Shaft for a stepper motor. Distances are from the mounting face, positive outward.

Two 8 x 22 x 7 mm bearings sit at -9 to -2 and -44 to -37, their inner rings pushed toward each other with up to 40 N. Between them, from -30 to -13, come two iron cores with a 2 mm magnet ring in the middle. The cores have 10.5 mm bores with a tab 1.98 mm wide that reaches in to 4.6 mm from the axis; the magnet's bore is 11 mm. All three go on from the front. The magnet works along the axis, so the shaft must not carry its flux from core to core.

A pulley with an 8 mm bore covers +3.8 to +23.8, held by two M4 set screws at +8.4, 90° apart. The shaft may run from -48 to +27. It takes 0.42 N m, 75 N sideways at +20, and 15 N of thrust. Rotor and journals must run true within a 0.07 mm air gap. Yearly need: 30,000.

A magnetic steel would short the magnet, so I take stainless 303, which also turns well. It is turned from bar, with centre holes at both ends so that journals and core seat are ground on the same axis.

Behind the cores an 11.5 mm collar stops the rear core on one side and the rear bearing on the other. Cores and magnet go on from the front, so the front bearing's shoulder can be only 10.3 mm, just under the cores' bore. The bearing wants a flat 10 mm across. A 0.3 mm chamfer like the collar's would leave only 9.7 mm, so this one is 0.1 mm, which leaves 10.1 mm. The core seat is knurled and ground to 10.56 mm, a 0.06 mm press.

The 2 mm keyway's floor lies 4.4 mm from the axis. That clears the tab by 0.2 mm and passes above the 8.005 mm journals without cutting them.

The side load puts 1.78 N m on the 7.7 mm grinding neck at the front bearing's inner end, which is 40 MPa. The output end is 7.99 mm, with two flats 20 mm long. Burrs from the set screws stay below the round, so the pulley still slides off.

The part in build123d (millimetres):

```python
"""Shaft. z = 0 lies at its rear end and +z points to the output end; the mounting face is at z = 46."""

import math
from build123d import *

REAR_H = 16.5
FRONT_H = 11  # the stator stack begins this far behind the mounting face
CHAMFER = 0.3
RING_CLEAR = 0.5
SHEET = 0.5
STATOR_SHEETS = 42
STACK_H = STATOR_SHEETS * SHEET
ROTOR_SHEETS = 15  # in each of two cores
ROTOR_HOLE = 10.5
KEY_W = 2
MAGNET_T = 2
CORE_H = ROTOR_SHEETS * SHEET
ROTOR_H = 2 * CORE_H + MAGNET_T
BEARING_W = 7
WASHER_H = 1
SHIM_T = 0.5
SEAT_RING_T = 0.5
END_PLAY = 0.25  # how far a push can move the shaft to the rear
WASHER_POCKET = SEAT_RING_T + WASHER_H - END_PLAY
FRONT_SEAT = 9  # depth of the seat's floor
REAR_SEAT = 12.75
SHAFT_OUT = 24
SHAFT_D = 7.99
JOURNAL_D = 8.005  # k5 in the bearings
COLLAR_D = 11.5
KNURL_D = ROTOR_HOLE + 0.06  # over the crests, which are ground to it
KEYWAY_AT, KEYWAY_RUN_OUT = 4.4, 1.5
LAND_D = 10.3
LAND_CHAMFER = 0.1  # leaves a flat 10.1 across; a 608 wants a shoulder of 10 at least
NECK_D, NECK_W = 7.7, 1.1  # grinding reliefs
CENTRE_D = 2  # centre holes for the grinder
LEAD_IN = 0.5
FLAT_L = 20
FLAT_AT = 3.5
SET_SCREW_TURNS = (0, 90)  # a flat for each set screw
STACK_Z = REAR_H
FRONT_Z = STACK_Z + STACK_H
FACE_Z = FRONT_Z + FRONT_H
MIDDLE_Z = STACK_Z + STACK_H / 2
ROTOR_Z = MIDDLE_Z - ROTOR_H / 2
SEAT_RING_Z = STACK_Z - REAR_SEAT - WASHER_POCKET
WASHER_Z = SEAT_RING_Z + SEAT_RING_T
SHIM_Z = WASHER_Z + WASHER_H
REAR_BEARING_Z = SHIM_Z + SHIM_T
FRONT_BEARING_Z = FRONT_Z + FRONT_SEAT - BEARING_W
SHAFT_Z = SEAT_RING_Z
SHAFT_L = FACE_Z + SHAFT_OUT - SHAFT_Z
COLLAR_FROM = REAR_BEARING_Z + BEARING_W - SHAFT_Z
KNURL_FROM = ROTOR_Z - SHAFT_Z
KNURL_TO = KNURL_FROM + ROTOR_H
JOURNAL_FROM = FRONT_BEARING_Z - SHAFT_Z
JOURNAL_TO = JOURNAL_FROM + BEARING_W + RING_CLEAR


def slope(angle):
    return math.tan(math.radians(angle))


def polar(radius, angle):
    return radius * math.cos(math.radians(angle)), radius * math.sin(math.radians(angle))


def section(corners):
    """Half a section (radius, z) for a revolve about Z."""
    with BuildSketch(Plane.XZ) as face:
        with BuildLine():
            Polyline(corners, close=True)
        make_face()
    return face.sketch


KEYWAY_FROM = KNURL_FROM - KEYWAY_RUN_OUT
KEYWAY_FLARE_FROM = JOURNAL_FROM - 3 * LEAD_IN  # the keyway's mouth widens by LEAD_IN a side

journal, neck, collar, knurl, land, out = (d / 2 for d in (JOURNAL_D, NECK_D, COLLAR_D, KNURL_D, LAND_D, SHAFT_D))
centre, centre_deep = CENTRE_D / 2, CENTRE_D / 2 / slope(30)
with BuildPart() as shaft:
    revolve(section([
        (0, centre_deep), (centre, 0), (journal - LEAD_IN, 0), (journal, LEAD_IN), (journal, COLLAR_FROM - NECK_W), (neck, COLLAR_FROM - NECK_W), (neck, COLLAR_FROM),
        (collar - CHAMFER, COLLAR_FROM), (collar, COLLAR_FROM + CHAMFER), (collar, KNURL_FROM), (land, KNURL_FROM),
        (land, KNURL_FROM + NECK_W), (knurl, KNURL_FROM + NECK_W), (knurl, KNURL_TO),
        (land, KNURL_TO + LEAD_IN), (land, JOURNAL_FROM - LAND_CHAMFER), (land - LAND_CHAMFER, JOURNAL_FROM), (neck, JOURNAL_FROM), (neck, JOURNAL_FROM + NECK_W),
        (journal, JOURNAL_FROM + NECK_W), (journal, JOURNAL_TO), (out, JOURNAL_TO), (out, SHAFT_L - LEAD_IN), (out - LEAD_IN, SHAFT_L),
        (centre, SHAFT_L), (0, SHAFT_L - centre_deep)]), Axis.Z)
    with Locations([Location((*polar(FLAT_AT, turn), SHAFT_L), (0, 0, turn)) for turn in SET_SCREW_TURNS]):
        Box(SHAFT_D, SHAFT_D, FLAT_L, align=(Align.MIN, Align.CENTER, Align.MAX), mode=Mode.SUBTRACT)
    with BuildSketch(Plane.YZ.offset(KEYWAY_AT)):
        with Locations((0, (KEYWAY_FROM + JOURNAL_TO) / 2)):
            SlotOverall(JOURNAL_TO - KEYWAY_FROM, KEY_W, rotation=90)
        Polygon((-KEY_W / 2, KEYWAY_FLARE_FROM), (KEY_W / 2, KEYWAY_FLARE_FROM), (KEY_W / 2 + LEAD_IN, JOURNAL_FROM), (-KEY_W / 2 - LEAD_IN, JOURNAL_FROM), align=None)
    extrude(amount=COLLAR_D / 2, mode=Mode.SUBTRACT)

result = shaft.part
```
